Vacuum fittings in this line are clamped face to face, and I need the ring that ends each tube. Quantity: 600 a year.

With the sealing face as datum, the ring is 130 mm across and 12 mm thick. A centering ring's lip enters a recess 102.2 mm across and 4.5 mm deep; an O-ring seals on the flat outside it. Claws hook into the back between 115 and 125 mm diameter, 2 mm deep. A 3 mm wire ring sits half sunk in the rim, 6 mm from the face.

From the back comes a tube with a 97.4 mm bore. It is either 101.6 ±0.38 mm outside, or 101.2 mm over its last 6 mm. The joint must leak less than 1e-9 mbar litres a second, trap no gas, and carry 85 N·m at up to 150 °C.

The clamps and seals fix the outside, so the real choice is how to hold the tube. I use a socket from the back, 102.2 mm across, which still leaves 0.2 mm of play on the largest tube. It is 5.5 mm deep. With the 4.5 mm recess in front, that leaves a 2 mm lip, about as thick as the tube wall, for the tube to bottom on.

The lip is welded to the tube all round from the mouth, and its front edge has a 1.2 mm radius that melts into the weld. Behind, the tube is only stitched, so the crevice opens to the air and traps nothing. A weld 1.2 mm deep carries 85 N·m at about 9 MPa.

The ring is turned from 304 hollow bar in two chuckings, with the sealing face last. The claw groove is a full ring, so it is turned in the first chucking, along with the socket. Recess and socket floors have 0.4 mm corner radii for the tool's nose, and the rim is chamfered 0.5 mm.

CAD program (CadQuery, mm):

```python
"""Flange. The sealing face lies on z = 0."""

import cadquery as cq

TUBE_D = 101.6
WALL = 2.1
BORE = TUBE_D - 2 * WALL
FLANGE_D = 130
FLANGE_T = 12
RECESS_D = 102.2  # takes the lip of an ISO100 centering ring
RECESS_DEPTH = 4.5
CLAW_OUTER_D = FLANGE_D - 5  # groove in the back for ISO-K claw clamps
CLAW_INNER_D = FLANGE_D - 15
CLAW_DEPTH = 2
WIRE_D = 3  # rim groove for the retaining ring of an ISO-F bolting collar
WIRE_Z = FLANGE_T / 2
SOCKET_D = TUBE_D + 0.6  # takes stock tube, +-0.38, from the back
SOCKET_DEPTH = 5.5  # leaves a weld lip of 2, on which the tube bottoms
LIP_R = 1.2  # crown of the lip that melts into the seal weld
CORNER_R = 0.4  # floors of recess and socket
CHAMFER = 0.5  # of the rim
EDGE_BREAK = 0.3
STAND_OFF = FLANGE_T - SOCKET_DEPTH  # sealing face to tube end


def circles(part, z, *diameters):
    """The circular edges of these diameters at height z."""
    return part.edges("%CIRCLE").filter(
        lambda edge: abs(edge.Center().z - z) < 0.01
        and any(abs(2 * edge.radius() - d) < 0.01 for d in diameters)
    )


flange = (
    cq.Workplane("XY")
    .circle(FLANGE_D / 2)
    .circle(BORE / 2)
    .extrude(FLANGE_T)
    # Centering recess
    .faces("<Z")
    .workplane(origin=(0, 0, 0))
    .circle(RECESS_D / 2)
    .cutBlind(-RECESS_DEPTH)
    # Tube socket
    .faces(">Z")
    .workplane(origin=(0, 0, FLANGE_T))
    .circle(SOCKET_D / 2)
    .cutBlind(-SOCKET_DEPTH)
    # Claw groove
    .faces(">Z")
    .workplane(origin=(0, 0, FLANGE_T))
    .circle(CLAW_OUTER_D / 2)
    .circle(CLAW_INNER_D / 2)
    .cutBlind(-CLAW_DEPTH)
)
# Rim groove
wire = (
    cq.Workplane("XZ")
    .moveTo(FLANGE_D / 2, WIRE_Z)
    .circle(WIRE_D / 2)
    .revolve(360, (0, 0, 0), (0, 1, 0))
)
flange = flange.cut(wire)

flange = circles(flange, RECESS_DEPTH, BORE).fillet(LIP_R)
flange = (
    circles(flange, RECESS_DEPTH, RECESS_D)
    .add(circles(flange, STAND_OFF, SOCKET_D))
    .fillet(CORNER_R)
)
flange = (
    circles(flange, 0, FLANGE_D)
    .add(circles(flange, FLANGE_T, FLANGE_D))
    .chamfer(CHAMFER)
)
flange = circles(flange, 0, RECESS_D).chamfer(EDGE_BREAK)
flange = circles(flange, FLANGE_T, SOCKET_D, CLAW_INNER_D, CLAW_OUTER_D).chamfer(EDGE_BREAK)

result = flange
```
